- Central piece of a robot's wrist, which bends about two axes that cross at right angles in one point. That point is the datum; z runs along the forearm.
- Forearm side: two ears with inner faces at x = ±6.55. Each has a bush 4 mm long for a Ø5 pin on the x axis.
- Hand side: two ears with inner faces at y = ±10.05, with the same bushes on the y axis.
- Motion: ±45° about each axis.
- Load: two actuators beside the joint press the hand against it with 2.1 kN when 30 kg is lifted, 2.8 kN at peak. With the wrist bent, that load also twists the joint about z with 21 N m.
- A bridge of the hand's fork passes at z = 15.
- Indoors, no regular greasing. 20 a year.

Both axes must meet in one point, so the two pin bores have to cross inside a single small block. I mill it from 42CrMo4 bar, 13 × 20 × 12 mm, which leaves 0.05 mm to each ear. The twist of 21 N m becomes a couple of 21 / 0.017 = 1.2 kN at the bushes on the x axis, on pins only 5 mm thick. Steel bores keep their grip under that where aluminium would work loose.

Both bores are reamed to Ø4.98, so that hardened 5 mm dowels press in and turn only in the ears' bushes. One pin can run right through along x. The other axis then needs two short pins, one from each end, which stop just before the first; each has over 7 mm of bore to hold it.

With 12 mm of height, 3.5 mm of steel remains above and below the bores. The four edges along x have 3 mm chamfers, which thin this to 0.5 mm at the very ends of the y bore.

The model, in OpenSCAD:

```openscad
// Wrist cross.

$fn = 96;

WRIST_PIN = 5;
CROSS = [13, 20, 12];
CHAMFER = 3;

eps = 0.01;

module wrist_cross() {
    pin_hole = WRIST_PIN - 0.02;

    difference() {
        // the block, chamfered along x
        rotate([90, 0, 90])
            linear_extrude(height = CROSS[0], center = true)
                hull() {
                    square([CROSS[1] - 2 * CHAMFER, CROSS[2]], center = true);
                    square([CROSS[1], CROSS[2] - 2 * CHAMFER], center = true);
                }

        // pin holes along x and y
        rotate([0, 90, 0])
            cylinder(d = pin_hole, h = CROSS[0] + 2 * eps, center = true);
        rotate([90, 0, 0])
            cylinder(d = pin_hole, h = CROSS[1] + 2 * eps, center = true);
    }
}

wrist_cross();
```
